This link joins a welding robot's shoulder to its elbow, 615 mm above it. Take the shoulder axis as origin: x forward, y to the robot's left, z up the link.

The shoulder reducer's output faces right at y = −116: 130 mm across, six M12 threads on 100 mm. The elbow reducer's output faces right at y = −105: 96 mm across, six M10 on 72 mm. Round them the reducers' cases, 156 and 116 mm across, turn against the link and end at y = −108 and −97. Peak torques are 1,234 and 578 N m.

Three rubber buffers with M8 studs, 28 mm across, must sit on the link's edges to meet stops on its neighbours: at (68, −90, 215) and (−70, −90, 190) for the shoulder, and (59, −106, 500) for the elbow.

A 27 mm cable harness comes up on the right of the shoulder and leaves on the right of the elbow; between them it should be protected. Volume is 150 a year.

Both outputs face right, so the link is a single beam on that side with a round hub at each end. A closed box resists bending and twist best, and ductile iron can be sand-cast as one with 7 mm walls; only the left one thins to about 5 mm, near z = 130.

The box needs a core, and the core needs support. Two windows of 95 × 43 mm in the outer face, at z = 238 and 402, carry it in the mould. Afterwards the harness goes in by one and out by the other.

At the lower window the box is about 126 × 78 mm, with rounded corners. The shoulder's full peak torque there would give 1,234,000 × 63 / 4.8 million = 16 MPa, so strength is no concern and the depth serves stiffness.

The hubs leave 26 mm of iron under the M12 heads and 16 mm under the M10, with machined pilots for both outputs. Each M12 joint carries 1,234 / (6 × 0.05) = 4.1 kN by friction. Cast pads take the buffers' threads.

CAD program (CadQuery, mm):

```python
"""Upper arm."""

import math
import cadquery as cq

X, Y, Z = cq.Vector(1, 0, 0), cq.Vector(0, 1, 0), cq.Vector(0, 0, 1)
ARM_L = 615
LEAD_IN = 0.5
STOCK = 2.5
PITCH = {6: 1, 8: 1.25, 10: 1.5}  # ISO 261 coarse
CLEARANCE = {10: 11, 12: 13.5}  # ISO 273 medium
CYCLO_60 = {"face": 56, "carrier": 130, "out_pcd": 100, "out_m": 12, "out_n": 6, "wall": 40}
CYCLO_25 = {"face": 53, "carrier": 96, "out_pcd": 72, "out_m": 10, "out_n": 6, "wall": 30}
J2_MOTOR_Y, J3_MOTOR_Y = -20, -22
J2_FACE_Y = J2_MOTOR_Y - CYCLO_60["wall"] - CYCLO_60["face"]
J3_FACE_Y = J3_MOTOR_Y - CYCLO_25["wall"] - CYCLO_25["face"]
ARM_PARTING, ARM_WALL = -117, 7
# (z, half width, outer y, inner y)
ARM_ROWS = [(-105, 105, -176, -102), (40, 100, -176, -102), (110, 80, -168, -96), (170, 69, -154, -72), (240, 63, -142, -64),
            (350, 57, -136, -62), (460, 53, -134, -63), (520, 58, -134, -82), (575, 70, -134, -98), (690, 75, -134, -98)]
ARM_WINDOWS, ARM_WINDOW = (238, 402), (96, 44)  # core prints and cable ways
J2_BOLT_Y, J3_BOLT_Y = -142, -121  # floors of the hubs' recesses
ARM_USER_HOLES = (290, 440)  # in the inner face, for a user's hose brackets
PAD_DRAFT = 0.02
BUFFERS = [(at, cq.Vector(math.copysign(1, at.x), PAD_DRAFT, 0).normalized())
           for at in (cq.Vector(68, -90, 215), cq.Vector(-70, -90, 190), cq.Vector(59, -106, 500))]
ARM_GATE = cq.Vector(106.5, ARM_PARTING, 0)
ARM_EARTH = cq.Vector(42, -155, 205)
CLIPS = {"arm low": cq.Vector(22, -170, 150), "arm high": cq.Vector(22, -137, 482)}


def cross_section(z, half, outer, inner, slope):
    """The outline across Z at z: nearly square, and widest at the parting, from which both halves lean in by slope, the draft."""
    edges = []
    for high, power in ((inner - ARM_PARTING, 7), (outer - ARM_PARTING, 5)):
        lean = min(slope * abs(high), 0.6 * half)
        turns = [k * math.pi / 400 for k in range(401)]
        rise = [abs(math.sin(t)) ** (2 / power) if 0 < k < 400 else 0 for k, t in enumerate(turns)]
        fine = [cq.Vector((half - lean * r) * math.copysign(abs(math.cos(t)) ** (2 / power), math.cos(t)), ARM_PARTING + high * r, z)
                for t, r in zip(turns, rise)]
        run = [0]
        for a, b in zip(fine, fine[1:]):
            run.append(run[-1] + (b - a).Length)
        points, i = [fine[0]], 0
        for k in range(1, 12):
            s = run[-1] * k / 12
            while run[i + 1] <= s:
                i += 1
            points.append(fine[i] + (fine[i + 1] - fine[i]) * ((s - run[i]) / (run[i + 1] - run[i])))
        points.append(fine[-1])
        ways = [cq.Vector(-lean, way * high, 0).normalized() * (run[-1] / 12) for way in (1, -1)]
        edges.append(cq.Edge.makeSpline(points, tangents=ways, parameters=list(range(13)), scale=False))
    return cq.Wire.assembleEdges(edges)


def rounded(row, depth):
    """Rows that close an end over depth: a barrel about Y, which narrows at its tip, for draft."""
    z, half, outer, inner = row
    out = []
    for f in (0.12, 0.2, 0.3, 0.4, 0.5, 0.6, 0.7, 0.8, 0.87, 0.93, 0.97, 0.99, 1):
        high = 1 - (1 - f) ** 4 * 1.3
        out.append((z + depth * (1 - math.sqrt(1 - f * f)), half * f,
                    ARM_PARTING + (outer - ARM_PARTING) * high, ARM_PARTING + (inner - ARM_PARTING) * high))
    return out


def even(rows):
    """Rows at even steps, on curves that pass through the given ones and never overshoot them: a loft through uneven sections bulges."""
    steps = [math.hypot(b[0] - a[0], max(abs(v - u) for u, v in zip(a[1:], b[1:]))) for a, b in zip(rows, rows[1:])]
    rates = [[(v - u) / h for u, v in zip(a, b)] for a, b, h in zip(rows, rows[1:], steps)]
    slopes = [rates[0], *([2 * p * q / (p + q) if p * q > 0 else 0 for p, q in zip(a, b)] for a, b in zip(rates, rates[1:])), rates[-1]]
    out, count = [], min(max(round(sum(steps) / 15), 20), 40)
    for i in range(count):
        s, k = i * sum(steps) / (count - 1), 0
        while k < len(steps) - 1 and s > steps[k]:
            s, k = s - steps[k], k + 1
        t, h = s / steps[k], steps[k]
        out.append([(1 + 2 * t) * (1 - t) ** 2 * a + t * (1 - t) ** 2 * h * p + t * t * (3 - 2 * t) * b + t * t * (t - 1) * h * q
                    for a, b, p, q in zip(rows[k], rows[k + 1], slopes[k], slopes[k + 1])])
    return out


def inset(rows, wall):
    """The rows of the room inside a wall."""
    out = []
    for k, (z, half, outer, inner) in enumerate(rows):
        a, b = rows[max(k - 1, 0)], rows[min(k + 1, len(rows) - 1)]
        t = [wall * math.hypot(1, (b[i] - a[i]) / (b[0] - a[0])) for i in (1, 2, 3)]
        out.append((z, half - t[0], outer + t[1], inner - t[2]))
    return out


def body(rows, draft=1.5):
    """A smooth solid along Z through rows."""
    rows = even(rows)
    sections = []
    for k, row in enumerate(rows):
        a, b = rows[max(k - 1, 0)], rows[min(k + 1, len(rows) - 1)]
        steep = min(math.hypot(1, abs(b[1] - a[1]) / (b[0] - a[0])), 4)
        sections.append(cross_section(*row, math.tan(math.radians(draft)) * steep))
    return cq.Workplane(obj=cq.Solid.makeLoft(sections))


def centred(w, h, r, at):
    """A rounded rectangle across Y, w along X and h along Z."""
    return (
        cq.Workplane("XZ", origin=at)
        .moveTo(r - w / 2, -h / 2)
        .hLine(w - 2 * r).tangentArcPoint((r, r))
        .vLine(h - 2 * r).tangentArcPoint((-r, r))
        .hLine(2 * r - w).tangentArcPoint((-r, -r))
        .vLine(2 * r - h).tangentArcPoint((r, -r))
        .close()
        .val()
    )


def blend(sections):
    """A ruled loft."""
    return cq.Workplane(obj=cq.Solid.makeLoft(sections, True))


def turned(profile, at, way):
    """Revolves a profile (r, height) about a line across Z."""
    plane = cq.Plane(at, way.cross(Z), Z)
    return cq.Workplane(plane).polyline(profile).close().revolve(360, (0, 0, 0), (0, 1, 0))


def ring(y, z, pcd, count):
    """Points on a bolt circle."""
    turns = [2 * math.pi * k / count for k in range(count)]
    return [cq.Vector(pcd / 2 * math.cos(t), y, z + pcd / 2 * math.sin(t)) for t in turns]


def drilled(at, out, d, depth):
    return turned([(0, 0), (d / 2, 0), (d / 2, -depth), (0, -depth - 0.3 * d)], at, out)


def tapped(at, out, m, depth):
    """A tapped hole, drilled two pitches past the thread, which stands at its major diameter."""
    d, deep = round(m - PITCH[m] + 0.01, 1), depth + 2 * PITCH[m]
    return turned([(0, 0), (m / 2, 0), (m / 2, -depth), (d / 2, -depth), (d / 2, -deep), (0, -deep - 0.3 * d)], at, out)


def zero_hole(at, out, d=4, depth=8):
    """At an axis' zero, this hole and its fellow in the next link take the setting pin or the two-pin gauge together."""
    return drilled(at, out, d, depth)


def seat(floor, out, d, depth, fit=False):
    """A round machined face or bore; a fit has a lead-in."""
    r = d / 2
    mouth = [(r, depth - LEAD_IN), (r + LEAD_IN, depth)] if fit else [(r, depth)]
    return turned([(0, 0), (r, 0), *mouth, (0, depth)], cq.Vector(*floor), out)


UPPER_ARM_POCKETS = [seat((0, J2_FACE_Y + 6, 0), Y, 164, 13), seat((0, J2_FACE_Y, 0), Y, CYCLO_60["carrier"], 6, fit=True),
                     seat((0, J3_FACE_Y + 5, ARM_L), Y, 124, 9), seat((0, J3_FACE_Y, ARM_L), Y, CYCLO_25["carrier"], 5, fit=True),
                     seat((0, J2_BOLT_Y, 0), -Y, 126, STOCK), seat((0, J3_BOLT_Y, ARM_L), -Y, 94, STOCK)]
UPPER_ARM_HOLES = [
    *(drilled(p, -Y, CLEARANCE[CYCLO_60["out_m"]], 27) for p in ring(J2_BOLT_Y, 0, CYCLO_60["out_pcd"], CYCLO_60["out_n"])),
    *(drilled(p, -Y, CLEARANCE[CYCLO_25["out_m"]], 17) for p in ring(J3_BOLT_Y, ARM_L, CYCLO_25["out_pcd"], CYCLO_25["out_n"])),
    *(tapped(at, out, 8, 18) for at, out in BUFFERS),
    *(tapped(at, -Y, 6, 12) for at in CLIPS.values()),
    tapped(ARM_EARTH, -Y, 6, 20),
    *(tapped(cq.Vector(0, -61, z), Y, 10, 12) for z in ARM_USER_HOLES),
    zero_hole(ARM_GATE + Y * 8, X),
    zero_hole(cq.Vector(-ARM_ROWS[-1][1], ARM_PARTING, ARM_L), -X, depth=10),
]
UPPER_ARM_TOOLING = [drilled(cq.Vector(side * x, y, z), -Y, 8.5, depth)
                     for x, y, z, depth in ((52, -174, 78, 76), (36, -135, 550, 48)) for side in (-1, 1)]


def upper_arm_skin():
    """The arm's outside, with its bosses and the recesses of its two hubs."""
    first, last = ARM_ROWS[0], ARM_ROWS[-1]
    part = body([*rounded(first, first[1]), *ARM_ROWS[1:-1], *reversed(rounded(last, -last[1]))])
    for at in [*(at for at, _ in BUFFERS), ARM_GATE]:  # the last pad takes the foundry's gate
        inward, sections = -math.copysign(1, at.x), []
        for y in (ARM_PARTING - 14, ARM_PARTING, at.y + 16):
            away = abs(y - ARM_PARTING)
            x = at.x + inward * (13 + PAD_DRAFT * (away - at.y + ARM_PARTING))
            sections.append(centred(26, 38 - away / 16, 5, (x, y, at.z)))
        part = part.union(blend(sections))
    for at in (*CLIPS.values(), ARM_EARTH):
        part = part.union(turned([(0, -18), (14, -18), (10, 0), (0, 0)], at, -Y))
    j2_recess = turned([(0, STOCK), (72, STOCK), (84, 50), (0, 50)], cq.Vector(0, J2_BOLT_Y, 0), -Y).faces(">Y").edges().fillet(8)
    j3_recess = turned([(0, STOCK), (52, STOCK), (58, 25), (0, 25)], cq.Vector(0, J3_BOLT_Y, ARM_L), -Y).faces(">Y").edges().fillet(4)
    return part.cut(j2_recess).cut(j3_recess)


def upper_arm_core():
    """The room inside, with the two windows that carry it in the mould."""
    part = body(inset(ARM_ROWS[2:8], ARM_WALL))
    length, width = ARM_WINDOW
    for z in ARM_WINDOWS:
        part = part.union(blend([centred(width - 4, length - 4, 18, (0, -190, z)), centred(width, length, 20, (0, ARM_PARTING + 4, z))]))
    return part


part = upper_arm_skin().cut(upper_arm_core())
for pocket in UPPER_ARM_POCKETS:
    part = part.cut(pocket)
part = part.cut(cq.Compound.makeCompound([hole.val() for hole in UPPER_ARM_HOLES + UPPER_ARM_TOOLING]))

result = part
```
